We need 25,000 a year of the lid that clamps an air fitting and a bellows' neck into a tray sewn on a glove. The datum is the air axis, which lies in the joint plane; X points to the bellows.

- The tray is 20 mm long (X -10 to 10) and 23 mm wide, with 1.8 mm corners. Its pilot holes for 2 mm thread-forming screws are at X 0, Y ±7.5, and are 8.2 mm deep. The screws are 10 mm long with 3.8 mm heads.
- The fitting is 9.3 mm across from X -3.4 to 3.4, with a 14 mm flange from X 2.3 to 3.4.
- The neck is 14.4 mm across from X 3.5 to 10, with a 15.4 mm rim from X 7.4 to 8.6. It seals only if held round at 14.4 mm between X 8.8 and 10.
- A 6 mm tube leaves at the back and has to be gripped.
- The neck pushes back with 25 N and pulls forward with 13 N.
- It comes off for repairs.

The lid has to close a round seat over a soft neck, so its front wall carries the upper half of the 14.4 mm bore. The rim behind that wall stops the neck from pulling out. The rim stands 7.7 mm above the axis; 0.4 mm of clearance and a 1.2 mm roof make the lid 9.3 mm high.

ABS, injection moulded, gives thin walls and accurate seats in one shot. The hollow draws straight down, with half a degree of draft on its ribs. Two 1 mm ribs hold the fitting, and the back wall grips the tube at 5.8 mm.

The body is 20 mm wide, and a foot flares it to 22.8 mm, just inside the tray's edge. The screw heads sit in 4.1 mm recesses, 4.5 mm above the joint, so 5.5 mm of each screw is left for the tray. Each recess opens through the rounded side and has a 1.2 mm wall inboard, cut away for the flange.

The model, in OpenSCAD:

```openscad
// Root bracket cap. It has no keyway: that is for the other brackets, which hold a keyed narrow neck at the back.

$fn = 96;
eps = 0.01;

DRAFT = 1;
WIDE_BORE = 12;
NECK_WALL = 1.2;
WIDE_NECK_D = WIDE_BORE + 2 * NECK_WALL;
BRACKET_BACK = 10;
BRACKET_WALL = 1.2;
CAP_H = 9.3;
CAP_R = 7.5;
BASE_R = 1.8;
// the cap flares to the width of its base
FOOT_H = 0.9;
FOOT_R = 2;
FOOT_INSET = 0.1;
width = 20;
base_width = 23;
screw_y = 7.5;
CRADLE_D = 9.5;
GROOVE_W = 2.2;
RIB_T = 1;
TUBE_SEAT_D = 5.8;  // squeezes a tube's wall by a fifth behind the crest of its barb, and so takes a pull on the lead
SCREW_SEAT = 4.5;
SCREW_CLEAR_D = 2.3;
SCREW_RECESS_D = 4.1;
SHOULDER_X = 3.4;
WIDE_FLANGE_X = 2.3;

boss = SCREW_RECESS_D / 2 + BRACKET_WALL;

// A block with round corners of radius r at its foot, drafted on all sides.
module rounded_block(x, y, r, h, draft) {
    hull()
        for (i = [-1, 1], j = [-1, 1])
            translate([i * (x / 2 - r), j * (y / 2 - r), 0])
                cylinder(h = h, r1 = r, r2 = r - h * tan(draft));
}

// A block with sharp corners, drafted on all sides.
module block(x, y, h, draft) {
    inset = 2 * h * tan(draft);
    linear_extrude(h, scale = [(x - inset) / x, (y - inset) / y])
        square([x, y], center = true);
}

module cap_section(w, h, r, below) {
    steps = $fn / 4;
    arc_y = w / 2 - (h - r) * tan(DRAFT) - r / cos(DRAFT);
    arc = [for (i = [0:steps])
        let (a = DRAFT + (90 - DRAFT) * i / steps)
        [arc_y + r * cos(a), h - r + r * sin(a)]];
    polygon(concat(
        [[w / 2, -below]],
        arc,
        [for (i = [steps:-1:0]) [-arc[i][0], arc[i][1]]],
        [[-w / 2, -below]]
    ));
}

// The cap's outside, or with wall the room under its roof.
module cap_form(wall = 0, below = 0) {
    half = BRACKET_BACK - wall;
    top = CAP_H + 1;
    top_half = half - top * tan(DRAFT);
    intersection() {
        rotate([90, 0, 90])
            linear_extrude(2 * (BRACKET_BACK + 1), center = true)
                cap_section(width - 2 * wall, CAP_H - wall, CAP_R - wall, below);
        rotate([90, 0, 0])
            linear_extrude(2 * width, center = true)
                polygon([[-half, -below], [half, -below], [top_half, top], [-top_half, top]]);
    }
}

module cap_outside() {
    difference() {
        union() {
            difference() {
                rounded_block(2 * BRACKET_BACK - 2 * FOOT_INSET, base_width - 2 * FOOT_INSET,
                              BASE_R, FOOT_H + FOOT_R, DRAFT);
                for (side = [-1, 1])
                    translate([0, side * (width + 2 * FOOT_R - 0.3) / 2, FOOT_H + FOOT_R])
                        rotate([0, 90, 0])
                            cylinder(h = 4 * BRACKET_BACK, r = FOOT_R, center = true);
            }
            cap_form();
        }
        for (side = [-1, 1])
            translate([0, side * screw_y, SCREW_SEAT])
                cylinder(h = CAP_H, r1 = SCREW_RECESS_D / 2,
                         r2 = SCREW_RECESS_D / 2 + CAP_H * tan(DRAFT));
    }
}

module seat(diameter, x0, x1) {
    translate([x0, 0, 0])
        rotate([0, 90, 0])
            cylinder(h = x1 - x0, d = diameter);
}

// The seats of the fitting's shoulders and flange, and of the necks. A root bracket grips the tube behind.
module cradle() {
    middle = SHOULDER_X + 0.1;
    end = BRACKET_BACK + 1;
    seat(CRADLE_D, -middle, middle);
    seat(TUBE_SEAT_D, -end, -middle + eps);
    seat(WIDE_NECK_D, WIDE_FLANGE_X - 0.1, end);
}

// The hollows under the roof, with ribs between them and bosses round the screws.
module cores() {
    inner = GROOVE_W / 2 + RIB_T;
    outer = BRACKET_BACK + 2;
    intersection() {
        union() {
            difference() {
                for (side = [-1, 1])
                    translate([side * (inner + outer) / 2, 0, -eps])
                        block(outer - inner, width + 4, CAP_H + eps, DRAFT / 2);
                for (side = [-1, 1])
                    translate([0, side * (screw_y + boss), -2 * eps])
                        rounded_block(2 * boss, 4 * boss, 1, CAP_H + 3 * eps, -DRAFT / 2);
            }
            translate([0, 0, -eps])
                block(GROOVE_W, 2 * (screw_y - boss), CAP_H + eps, DRAFT / 2);
        }
        cap_form(BRACKET_WALL, eps);
    }
}

difference() {
    cap_outside();
    cores();
    cradle();
    for (side = [-1, 1])
        translate([0, side * screw_y, 0])
            cylinder(h = 2 * CAP_H, d = SCREW_CLEAR_D, center = true);
}
```
